Design the front body of an LC fibre plug, with its latch. From the nose back: the port takes a body 4.47 mm square and 12.1 mm long. Catch faces lie at 8.6, 4.3 mm wide and up to 5.05 above the axis, and come free below 3.9. A trigger presses from above at about 12 mm, starting 6.45 up; there is headroom to 7.3. Inside, a bore 3.1 mm across and 3.4 deep clears the port's sleeve. Behind it sits a 2.7 mm hexagonal ferrule carrier with a 60° cone (30° a side), 1.8 mm across at 3.15. A 3.2 mm square rear body enters to 6.5; its two side barbs, 0.6 high and 1.65 wide, catch at 9.6. Pull: 50 N, up to 65 °C, damp. UL 94 V-0; our moulders run no very-hot-mould plastics. 400,000 yearly.

The latch must flex and the walls must snap, so this is one moulding in PA6 V0.

A pull compresses the latch. I make it a straight strut, 3.3 mm wide and 0.85 mm thick, aimed at the middle of the catch faces: 50 / 2.81 = 18 MPa. The pull runs along the plug and the strut slopes 14.4°, so the ears also push up with 50 × tan 14.4° = 13 N; the strut is free of added bending only while friction on the catch faces or the port above them holds the ears down. It is rooted near the nose for the longest flexing length. A 2.3 mm lever runs on behind the ears to meet the trigger.

Inside are the sleeve bore, the cone and a 2.8 mm hexagonal socket. Behind them a 3.3 mm square pocket opens to the rear. Slits above and below, from 5.0 mm back, let the side walls spread over the barbs, which drop into 1.0 mm long windows. The gate lies in a 0.15 mm groove underneath, so its scar clears the port.

Hot and damp is the weak point: with a 0.68 mm strut the latch is estimated to fold near 30 N at 65 °C, short of the 50 N. The folding load grows with the cube of the thickness, so the strut is 0.85 mm thick: 30 × (0.85 / 0.68)³ = 59 N. Most of the extra lies on top, so that the slot under the strut keeps its height and its radii at the root; the slope is set to keep the aim. Pressing the latch strains it a quarter more than a 0.68 mm strut, which damp PA6 takes, and needs about twice the force.

The model, in FreeCAD:

```python
"""LC housing."""

from math import cos, radians, sin, tan

import FreeCAD as App
import Part
from FreeCAD import Vector

DRAFT = 0.6
LC_SIDE = 4.47
LC_CORNER = 0.4
LC_L = 12.1
LC_MOUTH_D = 3.1
LC_MOUTH_L = 3.4
CATCH_AT, EAR_W, EAR_TOP, ROOT_W, ROOT_TOP, LEVER_W = 8.6, 4.3, 5.05, 3.3, 3.4, 2.3
EAR_RAMP, EAR_UNDER, EAR_HEEL = (6.3, 4.43), (6.3, 3.55), (CATCH_AT, 4.1)  # the strut is 0.85 thick, against folding, and aims at the middle of the catch
LATCH_ROOT = [(1.0, 2.0), (1.0, ROOT_TOP, 0.3), (2.3, ROOT_TOP, 4), EAR_RAMP, (CATCH_AT, 4.6), EAR_HEEL, EAR_UNDER, (2.6, 2.6, 0.2), (2.6, LC_SIDE / 2, 0.2), (3.0, LC_SIDE / 2), (3.0, 2.0)]
LATCH_EAR = [EAR_RAMP, (8.4, EAR_TOP), (CATCH_AT, EAR_TOP), EAR_HEEL, EAR_UNDER]
LATCH_LEVER = [(CATCH_AT, EAR_TOP), (12.6, 6.25), (12.75, 6.9), (13.1, 7.0), (13.4, 6.7), (13.4, 5.9), (11.8, 5.15), EAR_HEEL]
WINDOW_AT, WINDOW_L, WINDOW_H, MARK_AT, MARK_D = 8.6, 1.0, 1.75, 5.0, 1.2
BARREL_AT = 3.15
BARREL_TIP_D = 1.8
CONE = 30
GATE_AT, GATE_W, GATE_SUNK = 3.4, 1.2, 0.15  # a groove under the housing keeps the gate's scar out of the port
SOCKET_AF, SPIGOT_AT, POCKET_SIDE, SLIT_W, SLIT_AT, SNAP_PLAY = 2.8, 6.5, 3.32, 1.0, 5.0, 0.15
POCKET_AT = SPIGOT_AT - SNAP_PLAY
ORIGIN, Z_AXIS = Vector(0, 0, 0), Vector(0, 0, 1)


def taper(length):
    """What the draft takes off a diameter or a width over a length."""
    return 2 * length * tan(radians(DRAFT))


def spin(outline):
    """Revolves an outline, closed on the axis, about Z."""
    points = [(0, outline[0][1]), *outline, (0, outline[-1][1])]
    wire = Part.makePolygon([Vector(d / 2, 0, z) for d, z in points + points[:1]])
    return Part.Face(wire).revolve(ORIGIN, Z_AXIS, 360)


def rounded(corners):
    """A flat face with straight sides, from the point and the radius of each corner."""
    bends = []
    for i, (point, radius) in enumerate(corners):
        if not radius:
            bends.append((point, None, point))
            continue
        back = (corners[i - 1][0] - point).normalize()
        ahead = (corners[(i + 1) % len(corners)][0] - point).normalize()
        half = back.getAngle(ahead) / 2
        start = point + back * (radius / tan(half))
        end = point + ahead * (radius / tan(half))
        middle = point + (back + ahead).normalize() * (radius / sin(half) - radius)
        bends.append((start, middle, end))
    edges = []
    for i, (start, middle, end) in enumerate(bends):
        edges.append(Part.makeLine(bends[i - 1][2], start))
        if middle is not None:
            edges.append(Part.Arc(start, middle, end).toShape())
    return Part.Face(Part.Wire(edges))


def across(view, width):
    """Extrudes a side view to both sides of the middle plane."""
    corners = [(Vector(-width / 2, y, z), radius[0] if radius else 0) for z, y, *radius in view]
    return rounded(corners).extrude(Vector(width, 0, 0))


def cone_at(d):
    """How far behind its front the barrel's cone reaches a diameter."""
    return (d - BARREL_TIP_D) / 2 / tan(radians(CONE))


def lc_cores():
    """The room inside the LC housing: the mouth, and the seat and pocket behind it."""
    mouth = spin([(LC_MOUTH_D + taper(LC_MOUTH_L) / 2, 0), (LC_MOUTH_D - taper(LC_MOUTH_L) / 2, LC_MOUTH_L)])

    # each pair of the hexagon's flats is a drafted slab
    front, back = SOCKET_AF / 2, (SOCKET_AF + taper(POCKET_AT - LC_MOUTH_L)) / 2
    flats = [(-front, LC_MOUTH_L), (front, LC_MOUTH_L), (back, POCKET_AT), (-back, POCKET_AT), (-front, LC_MOUTH_L)]
    slab = Part.Face(Part.makePolygon([Vector(-LC_SIDE / 2, y, z) for y, z in flats])).extrude(Vector(LC_SIDE, 0, 0))
    seat = spin([(BARREL_TIP_D, BARREL_AT), (LC_SIDE, BARREL_AT + cone_at(LC_SIDE)), (LC_SIDE, POCKET_AT)])
    for angle in (0, 60, 120):
        seat = seat.common(slab.rotated(ORIGIN, Z_AXIS, angle))

    # the draft narrows the pocket's corners to cones
    rear_side = POCKET_SIDE + taper(LC_L - POCKET_AT)
    centre = rear_side / 2 - LC_CORNER
    faces = []
    for half, z in [(POCKET_SIDE / 2, POCKET_AT), (rear_side / 2, LC_L)]:
        faces.append(rounded([(Vector(x * half, y * half, z), half - centre) for x, y in [(1, 1), (-1, 1), (-1, -1), (1, -1)]]))
    low, high = Vector(POCKET_SIDE / 2, centre, POCKET_AT), Vector(rear_side / 2, centre, LC_L)
    across_wall = Vector(0, -2 * centre, 0)
    wall = Part.Face(Part.makePolygon([low, high, high + across_wall, low + across_wall, low]))
    corner = Part.makeLine(low, high).revolve(Vector(centre, centre, 0), Z_AXIS, 90)
    for angle in (0, 90, 180, 270):
        faces += [wall.rotated(ORIGIN, Z_AXIS, angle), corner.rotated(ORIGIN, Z_AXIS, angle)]
    pocket = Part.makeSolid(Part.Shell(faces))

    # round-ended slits let the walls spread over the barbs
    reach = LC_SIDE / 2 + 0.3
    slit = [
        (Vector(side * (SLIT_W + taper(z - SLIT_AT)) / 2, -reach, z), radius)
        for side, z, radius in [(1, SLIT_AT, 0.45 * SLIT_W), (1, LC_L, 0), (-1, LC_L, 0), (-1, SLIT_AT, 0.45 * SLIT_W)]
    ]
    slits = rounded(slit).extrude(Vector(0, 2 * reach, 0))
    return mouth, seat.fuse(pocket).fuse(slits)


mouth, pocket = lc_cores()
housing = Part.makeBox(LC_SIDE, LC_SIDE, LC_L, Vector(-LC_SIDE / 2, -LC_SIDE / 2, 0))
housing = housing.makeFillet(LC_CORNER, [edge for edge in housing.Edges if edge.BoundBox.ZLength > LC_L / 2])
housing = housing.makeChamfer(0.2, [edge for edge in housing.Edges if edge.BoundBox.ZMax < 0.01])
housing = housing.fuse(across(LATCH_ROOT, ROOT_W))
housing = housing.fuse(across(LATCH_EAR, EAR_W))
housing = housing.fuse(across(LATCH_LEVER, LEVER_W)).removeSplitter()
housing = housing.cut(mouth).cut(pocket)
housing = housing.cut(Part.makeBox(LC_SIDE, WINDOW_H, WINDOW_L, Vector(-LC_SIDE / 2, -WINDOW_H / 2, WINDOW_AT)))
for side in (-1, 1):  # round mould marks
    housing = housing.cut(
        Part.makeCylinder(MARK_D / 2, 0.1, Vector(side * LC_SIDE / 2 - 0.1 / 2, 0, MARK_AT), Vector(1, 0, 0))
    )
housing = housing.cut(
    Part.makeBox(LC_SIDE, 2 * GATE_SUNK, GATE_W, Vector(-LC_SIDE / 2, -LC_SIDE / 2 - GATE_SUNK, GATE_AT))
)

result = housing.removeSplitter()
Part.show(result)
```
